Two small latch jaws hold a dental bur lengthwise, and this piece carries them, standing still above a spinning bearing. From its seat, the top of a spacer 7.98 mm across, level with the bearing: the bearing's inner ring turns within 4.0 mm and its outer ring bears from 4.8 mm outward; a clamping washer lies 0.8 mm up, inside a cap bored 8.9 mm, and the head's floor round the spacer lies 1.6 mm down. Each jaw is a 0.4 mm plate with a 0.8 mm pivot hole, 2.35 mm behind the bur's axis and 1.4 mm to one side; shut, its straight edge must stop 0.8 mm from the bur's centre line, and a C-spring round both jaws reaches 4.08 mm from the axis. A 45 N pull on the bur presses one jaw down, in oil and steam, 4,000 pieces a year; our smallest cutter is 1 mm.

The jaws slide on this disc and hammer it when a bur is tugged, so it is stainless 420, turned, milled, hardened and passivated.

A skirt 1.4 mm deep, ground to 8.0 mm inside, centres it on the spacer. The outside is 8.85 mm, which just enters the cap. The floor is 0.3 mm thick with a 4.4 mm hole: wide enough to clear the turning inner ring, small enough that the floor overhangs the outer ring by only 0.2 mm when a jaw is pulled down.

A pocket 8.2 mm across leaves a rim that takes the washer's clamping force, so the jaws stay free with 0.1 mm of play above them. Two posts, 0.7 mm thick, are milled from the solid, with 1.0 mm to the rim for the cutter. A lug in front, 1.6 mm wide, is the stop for both jaws. It ends 3.0 mm from the axis and leaves the spring its way round.

The model, in FreeCAD:

```python
"""Jaw disc. Centred on the spacer; its lug is the stop that the jaws close on."""

import FreeCAD as App
import Part
from FreeCAD import Vector

EDGE = 0.1
HEAD_BORE = 8
DISC_D, DISC_SKIRT, DISC_FLOOR, DISC_H = 8.85, 1.4, 0.3, 0.8
DISC_HOLE, DISC_POCKET_D = 4.4, 8.2
POST_D, POST_X, POST_Y = 0.7, -2.35, 1.4
STOP_X = 3
LIP_Y = 0.8

bottom = Vector(0, 0, -DISC_SKIRT)
disc = Part.makeCylinder(DISC_D / 2, DISC_SKIRT + DISC_H, bottom)
rims = [e for e in disc.Edges if isinstance(e.Curve, Part.Circle)]
disc = disc.makeChamfer(EDGE, rims)
disc = disc.cut(Part.makeCylinder(DISC_HOLE / 2, DISC_SKIRT + DISC_H, bottom))
disc = disc.cut(Part.makeCylinder(HEAD_BORE / 2, DISC_SKIRT, bottom))

stop = Part.makeBox(STOP_X, 2 * LIP_Y, DISC_H, Vector(0, -LIP_Y, DISC_FLOOR))
posts = [
    Part.makeCylinder(POST_D / 2, DISC_H, Vector(POST_X, y, DISC_FLOOR))
    for y in (POST_Y, -POST_Y)
]
pocket = Part.makeCylinder(DISC_POCKET_D / 2, DISC_H, Vector(0, 0, DISC_FLOOR))
for keep in [stop] + posts:
    pocket = pocket.cut(keep)

result = disc.cut(pocket).removeSplitter()
Part.show(result)
```
